A cylinder helps a robot's shoulder by pulling, never pushing. This part passes the pull from the piston to the eye on the arm.

- Piston: flat-bottomed pocket Ø38.22, 4 mm deep. An O-ring in its floor, in a groove from Ø27 to Ø34, seals on this part's end and keeps the oil from the screw's hole. An M20 screw through it reaches 29 mm into this part and is drawn to 80 kN.
- Eye: its flat face lies 404 mm from the pocket's floor. An M20 stud reaches 27.5 mm into this part.
- Between them it slides 260 mm through a bronze guide of Ø38.18, with a lip seal and a wiper for Ø38.1. These are pushed on from the eye end.
- Pull: 32.5 kN at the cylinder's rated 120 bar.
- The outer length is open to weld spatter and splash water in three-shift work, and the seals must stay tight.
- Yearly number: 1,200.

The seal sets the diameter and the surface; strength follows easily. At the threaded ends, with the M20 bore taken out, 822 mm² are left, and the screw's 80 kN give 97 MPa there. Because the part only pulls, buckling plays no role.

It is a plain bar of hardened shaft steel, 404 mm long, turned at the ends and ground. Hard chrome, 0.03 mm thick, keeps spatter and rust from scoring the seal's track. The bar is therefore ground to Ø38.04, so that it measures Ø38.10 when plated and has 0.08 mm of play in the guide.

Both ends are tapped M20, 34 mm deep, which takes the screw and the stud with room to spare. The eye end has a 2.5 mm chamfer, so seal and wiper slide on without being cut. The piston end needs only 0.5 mm to find its pocket. A chamfer of 2.5 mm there would leave a face of only Ø33, and the O-ring's groove reaches out to Ø34.

The part in build123d (millimetres):

```python
"""Piston rod. z runs from the piston to the eye: the pocket's floor lies at z = 106, the eye's flat face at z = 510."""

from math import dist, radians, tan
from typing import NamedTuple
from build123d import *

X = Vector(1, 0, 0)
Y = Vector(0, 1, 0)
Z = Vector(0, 0, 1)
LEAD_IN = 0.5
PITCH = {3: 0.5, 4: 0.7, 5: 0.8, 6: 1, 8: 1.25, 10: 1.5, 12: 1.75, 16: 2, 20: 2.5}
DRILL_POINT = 140


class Holes(NamedTuple):
    """Drilled holes: their mouths and direction. kind: drill, tap or ream. sink: a counterbore's diameter and depth."""
    at: list
    into: Vector
    d: float
    depth: float
    kind: str = "drill"
    through: bool = False
    sink: tuple = ()
    fine: float = 0
    point: float = DRILL_POINT

    @property
    def pitch(self):
        return self.fine or PITCH[self.d]

    @property
    def drill(self):
        return round({"drill": self.d, "ream": self.d - (0.2 if self.d <= 13 else 0.5)}.get(self.kind) or self.d - self.pitch + 0.01, 1)

    @property
    def drilled(self):
        return self.depth + (2 * self.pitch if self.kind == "tap" and not self.through else 0)


class Seat(NamedTuple):
    """A bored or circle-milled seat with its lead-in; rough is the diameter that is open before the cut, cone the lead-in's whole angle."""
    at: Vector
    into: Vector
    d: float
    depth: float
    rough: float = 0
    lead: float = 1
    cone: float = 90


def facing(at, way):
    return Plane(at, x_dir=Y if abs(way.X) > 0.9 else X if abs(way.X) < 1e-9 else Z.cross(way), z_dir=way)


def rounded_path(corners):
    """A closed outline through corners (x, y) or (x, y, radius), as runs (from, to, radius): 0 straight, positive turning left."""
    turns = []
    for before, here, after in zip(corners[-1:] + corners[:-1], corners, corners[1:] + corners[:1]):
        p, r = Vector(*here[:2]), here[2] if len(here) > 2 else 0
        a, b = (Vector(*before[:2]) - p).normalized(), (Vector(*after[:2]) - p).normalized()
        back = r / tan(radians(a.get_angle(b)) / 2)
        turns.append((tuple(p + a * back)[:2], tuple(p + b * back)[:2], r if a.cross(b).Z < 0 else -r))
    runs = [run for turn, then in zip(turns, turns[1:] + turns[:1]) for run in (turn, (turn[1], then[0], 0))]
    return [run for run in runs if dist(run[0], run[1]) > 1e-6]


def outline(corners):
    with BuildSketch() as sketch:
        with BuildLine():
            for a, b, r in rounded_path(corners):
                RadiusArc(a, b, -r) if r else Line(a, b)
        make_face()
    return sketch.sketch


def chamfered(profile):
    """A lathe profile of (diameter, z) or (diameter, z, chamfer) as plain (radius, z) points."""
    points = [Vector(c[0] / 2, c[1]) for c in profile]
    out = []
    for k, (corner, p) in enumerate(zip(profile, points)):
        out += [p + (q - p).normalized() * corner[2] for q in (points[k - 1], points[(k + 1) % len(points)])] if len(corner) > 2 else [p]
    return [(p.X, p.Y) for p in out]


def turn(profile, plane=Plane.XY, mode=Mode.ADD):
    section = Plane(plane.origin, x_dir=plane.x_dir, z_dir=-plane.y_dir)
    revolve(section * outline(chamfered(profile)), Axis(plane.origin, plane.z_dir), mode=mode)


def tube(bore, d, z0, z1):
    return [(bore, z0), (d, z0), (d, z1), (bore, z1)]


def cutter(cut):
    """What one hole or seat takes away, along +z from its mouth."""
    if isinstance(cut, Seat):
        steps = [(cut.d + 2 * cut.lead, 0)] * bool(cut.lead) + [(cut.d, cut.lead / tan(radians(cut.cone / 2))), (cut.d, cut.depth), (0, cut.depth)]
    else:
        steps = [(cut.sink[0], 0), cut.sink, (cut.d, cut.sink[1])] if cut.sink else [(cut.d, 0)]
        steps += [(cut.d, cut.depth)] + [(cut.drill, z) for z in sorted({cut.depth, cut.drilled})] * (cut.kind != "drill" and not cut.through)
        steps += [(0, cut.drilled + (not cut.through) * cut.drill / 2 * tan(radians(90 - cut.point / 2)))]
    with BuildPart() as part:
        turn([(0, 0), *steps])
    return part.part


def machine(cuts):
    for cut in cuts.values():
        shape = cutter(cut)
        with Locations(*(facing(at, cut.into) for at in ([cut.at] if isinstance(cut, Seat) else cut.at))):
            add(shape, mode=Mode.SUBTRACT)


def turned(profile, *grooves, cuts=None):
    with BuildPart() as part:
        turn(profile)
        for groove in grooves:
            turn(tube(*groove), mode=Mode.SUBTRACT)
        machine(cuts or {})
    return part.part


ROD_D = 38.1
ROD_Z = (106, 510)
CHROME = 0.03  # the rod is ground under size by its plating
PISTON_ROD = [(0, ROD_Z[0]), (ROD_D - 2 * CHROME, ROD_Z[0], LEAD_IN), (ROD_D - 2 * CHROME, ROD_Z[1], 2.5), (0, ROD_Z[1])]
ROD_CUTS = {"piston end": Holes([Z * ROD_Z[0]], Z, 20, 34, "tap"), "eye end": Holes([Z * ROD_Z[1]], -Z, 20, 34, "tap")}

result = turned(PISTON_ROD, cuts=ROD_CUTS)
```
